A brake disc, 250 mm across and 10 mm thick, spins at 1,440 rpm beside a motor, and its rim has to be covered all round except where the caliper grips it. The cover's flat face, 270 mm across, is screwed to the motor; from that face the disc occupies 8 to 18 mm, and the back of the next guard stands at 33 mm. The caliper's jaws, 60 mm wide, reach in over the rim at one side; the piece is welded to the face, works in a dry workshop, and is needed 30 times a year.

The rim needs a wall that follows the face's edge, so this is a strip rolled to 270 mm outside diameter. In 2 mm DC01 sheet it is cut flat by laser, rolled and welded to the face, then painted with it. The inside radius is 133 mm, which leaves 8 mm round the disc.

It is 31 mm deep. That covers the disc's full width with 13 mm to spare and ends 2 mm short of the next guard, so the remaining slit is too narrow for a finger and the two guards never touch.

The ring stays open over 30 degrees. At the inside radius that is a gap of 2 × 133 × sin 15° = 69 mm, about 4 mm clear on each side of the caliper's jaws.

CAD program (build123d, mm):

```python
"""Disc guard band."""

import math
from build123d import *

SHEET_T = 2
DISC_GUARD_R = 135
DISC_GUARD_DEEP = 31
DISC_GUARD_GAP = 66


def folded(start, heading, legs, t):
    """The section of bent sheet. legs: (flat length, angle to the left, inside radius); the metal lies left of the path."""
    here, way, under, over = Vector(*start), Vector(1, 0).rotate(Axis.Z, heading), [], []
    left = lambda v: v.rotate(Axis.Z, 90)
    ends = [Edge.make_line(here, here + left(way) * t)]
    for flat, angle, radius in legs:
        if flat:
            under.append(Edge.make_line(here, here + way * flat))
            over.append(Edge.make_line(here + left(way) * t, here + way * flat + left(way) * t))
            here += way * flat
        if angle:
            centre = here + left(way) * (radius + t if angle > 0 else -radius)
            for edges, point in ((under, here), (over, here + left(way) * t)):
                edges.append(Edge.make_three_point_arc(*[centre + (point - centre).rotate(Axis.Z, angle * k / 2) for k in range(3)]))
            here, way = centre + (here - centre).rotate(Axis.Z, angle), way.rotate(Axis.Z, angle)
    return Face(Wire.combine(ends + under + over + [Edge.make_line(here, here + left(way) * t)])[0])


def disc_guard_section():
    gap = math.ceil(math.degrees(math.asin(DISC_GUARD_GAP / 2 / (DISC_GUARD_R - SHEET_T))))
    start = Vector(DISC_GUARD_R, 0).rotate(Axis.Z, gap)
    return (start.X, start.Y), 90 + gap, [(0, 360 - 2 * gap, DISC_GUARD_R - SHEET_T)], SHEET_T


with BuildPart() as p:
    extrude(folded(*disc_guard_section()), DISC_GUARD_DEEP, dir=(0, 0, 1))

result = p.part
```
